A wire feeder rides behind the elbow of a welding robot, on a shelf that stands on a steel bracket.

Origin on the elbow's axis; x forward, y to the far side, z up.
- Bracket: two upright cheeks of 4 mm mild steel with top edges at z 98, from x −194 to −117. Their outer faces are at y −91 and y −3.
- Feeder: its foot covers x −153 to −3 and y −34 to 60, above a 3 mm insulating plate. Four M4 screws at x −143 and −13, y −25 and 51, driven from above; no room for nuts.
- Feeder mass 5 kg, centred near x −78, y 50. Count it double for the arm's acceleration.
- The elbow housing below reaches z 97 near x 0, but only z 75 from x −117 to −72.
- Spatter and dust.
- 600 a year.

Most of the feeder overhangs the bracket, and near x 0 there is only 1 mm between shelf and housing, so no rib fits between them there. The sheet must be stiff by itself: 4 mm mild steel, which welds to the cheeks.

Doubled, the feeder weighs 100 N and stands 53 mm outside the far cheek. Over 77 mm of cheek that is 5,300 / (77 × 4² / 6) = 26 MPa on average. It is more at the bracket's front corner, as the feeder also overhangs forwards, but the steel yields only at nine times that.

The shelf runs from x −196 to 14 and out to y 64, past the foot on every side. At the rear it reaches y −93, 2 mm beyond the near cheek, and steps back to −83 in front. A lip 42 mm long is bent down at that edge, to z 78, which clears the housing by 3 mm.

The four M4 holes are tapped through the sheet, nearly six turns of thread, so no nuts are needed. The blank is laser-cut, bent, tapped and tumbled, and powder coated after welding, with the threads plugged.

CAD program (build123d, mm):

```python
"""Feeder shelf."""

import math
from typing import NamedTuple
from build123d import *

UP = Vector(0, 0, 1)
PITCH = {3: 0.5, 4: 0.7, 5: 0.8, 6: 1, 8: 1.25, 10: 1.5, 12: 1.75, 14: 2}  # ISO metric coarse
CLEARANCE = {3: 3.4, 4: 4.5, 5: 5.5, 6: 6.6, 8: 9, 10: 11, 12: 13.5, 14: 15.5}


def facing(way, at=(0, 0, 0)):
    """The plane at a point that looks along way."""
    return Plane(origin=at, x_dir=(0, 1, 0) if abs(Vector(way).X) > 0.9 else (1, 0, 0), z_dir=way)


def seen(place, way):
    """A direction of a placed frame."""
    return (place * Pos(way)).position - place.position


class Holes(NamedTuple):
    """Holes that enter a face which looks along way. kind: "drilled", "tapped", "reamed" or "flat" (a counterbore, whose spots lie on its floor)."""
    way: Vector
    spots: list
    d: float
    depth: float
    kind: str = "drilled"
    through: bool = True
    fine: float = 0

    @property
    def pitch(self):
        return self.fine or PITCH.get(self.d, 0)

    def at(self, place):
        return self._replace(way=seen(place, self.way), spots=[(place * Pos(p)).position for p in self.spots])


class Screws(NamedTuple):
    """A set of screws: spots lie on the tapped face, the heads stand grip further along way."""
    d: int
    length: int
    way: Vector
    spots: list
    grip: float
    standard: str = "ISO4762"

    at = Holes.at

    def seats(self):
        return [Vector(p) + self.way * self.grip for p in self.spots]

    def tapped(self, through=0):
        return Holes(self.way, self.spots, self.d, through or self.length - self.grip + 1.6 * PITCH[self.d], "tapped", bool(through))

    def clear(self):
        return Holes(self.way, self.seats(), CLEARANCE[self.d], self.grip)

    def sunk(self, d, depth):
        return Holes(self.way, self.seats(), d, depth, "flat")


SHEET_T, SHEET_BEND, SHELF_Z, INSULATOR_T = 4, 4, 98, 3
SHELF, SHELF_LIP = [(-196, -93, 4), (-120, -93, 4), (-120, -83), (14, -83, 6), (14, 64, 6), (-196, 64, 6)], (-114, -72, 20)  # the lip: from, to, depth
FEEDER_FOOT_T = 8
FEEDER_BUSH = (CLEARANCE[4], 8, 14.5, 16, 4)  # the feeder is at welding potential, so its screws pass through bushes that reach into the insulating plate: bore, diameter, length, flange, its thickness
FEEDER_SCREWS = Screws(4, 20, UP, [(x, y, SHELF_Z + SHEET_T) for x in (-143, -13) for y in (-25, 51)], INSULATOR_T + FEEDER_FOOT_T + FEEDER_BUSH[4])


def wrapped(circles):
    """The closed line that wraps circles (x, y, radius) anticlockwise; a negative radius is hollow, and 0 a corner."""
    runs = []
    for (xa, ya, ra), (xb, yb, rb) in zip(circles, circles[1:] + circles[:1]):
        heading = math.atan2(yb - ya, xb - xa) - math.asin(max(-1, min(1, (rb - ra) / math.hypot(xb - xa, yb - ya))))
        out = Vector(math.sin(heading), -math.cos(heading))
        runs.append((Vector(xa, ya) + out * ra, Vector(xb, yb) + out * rb, heading))
    edges = []
    for (_, _, r), (_, start, heading), (end, onward, _) in zip(circles, runs[-1:] + runs, runs):
        if r:
            edges.append(Edge.make_tangent_arc(start, Vector(math.cos(heading), math.sin(heading)), end))
        if (onward - end).length > 1e-5:
            edges.append(Edge.make_line(end, onward))
    return Wire(edges)


def outline(corners, plane=Plane.XY, inset=0):
    """A sketch through corners (x, y) or (x, y, radius), drawn in by inset."""
    if sum(a[0] * b[1] - b[0] * a[1] for a, b in zip(corners, corners[1:] + corners[:1])) < 0:
        corners = corners[::-1]
    circles = []
    for before, (x, y, *radius), after in zip(corners[-1:] + corners, corners, corners[1:] + corners[:1]):
        a, b = Vector(x - before[0], y - before[1]).normalized(), Vector(after[0] - x, after[1] - y).normalized()
        inward, side = Vector(-a.Y - b.Y, a.X + b.X) / (1 + a.dot(b)), math.copysign(1, a.cross(b).Z)
        r = side * max(radius[0] - side * inset, 1) if radius else 0
        centre = Vector(x, y) + inward * (inset + r)
        circles.append((centre.X, centre.Y, r))
    return plane * Face(wrapped(circles))


def level(z):
    return Plane.XY.offset(z)


def across(x):
    return Plane.YZ.offset(x)


def drill(*patterns):
    for holes in patterns:
        r, depth = holes.d / 2, holes.depth
        if holes.kind == "flat":
            profile = [(0, depth), (r, depth), (r, 0), (0, 0)]
        elif holes.through:
            profile = [(0, 1), (r, 1), (r, -depth - 0.5), (0, -depth - 0.5)]
        else:
            core, extra = {"tapped": (r - holes.pitch / 2, 2 * holes.pitch), "reamed": (r - 0.1, 1), "drilled": (r, 0)}[holes.kind]
            profile = [(0, 1), (r, 1), (r, -depth), *([(core, -depth), (core, -depth - extra)] if extra else []), (0, -depth - extra - 0.6 * core)]
        with Locations(*[facing(holes.way, p) for p in holes.spots]):
            add(Solid.revolve(outline(profile, Plane.XZ), 360, Axis.Z), mode=Mode.SUBTRACT)


(start, end, depth), edge, t = SHELF_LIP, SHELF[2][1], SHEET_T
with BuildPart() as shelf:
    extrude(outline(SHELF, level(SHELF_Z)), t)
    extrude(outline([(edge, SHELF_Z), (edge - SHEET_BEND, SHELF_Z, SHEET_BEND), (edge - SHEET_BEND, SHELF_Z - depth), (edge - SHEET_BEND - t, SHELF_Z - depth), (edge - SHEET_BEND - t, SHELF_Z + t, SHEET_BEND + t),
                     (edge, SHELF_Z + t)], across(start)), end - start)
    drill(FEEDER_SCREWS.tapped(t))

result = shelf.part
```
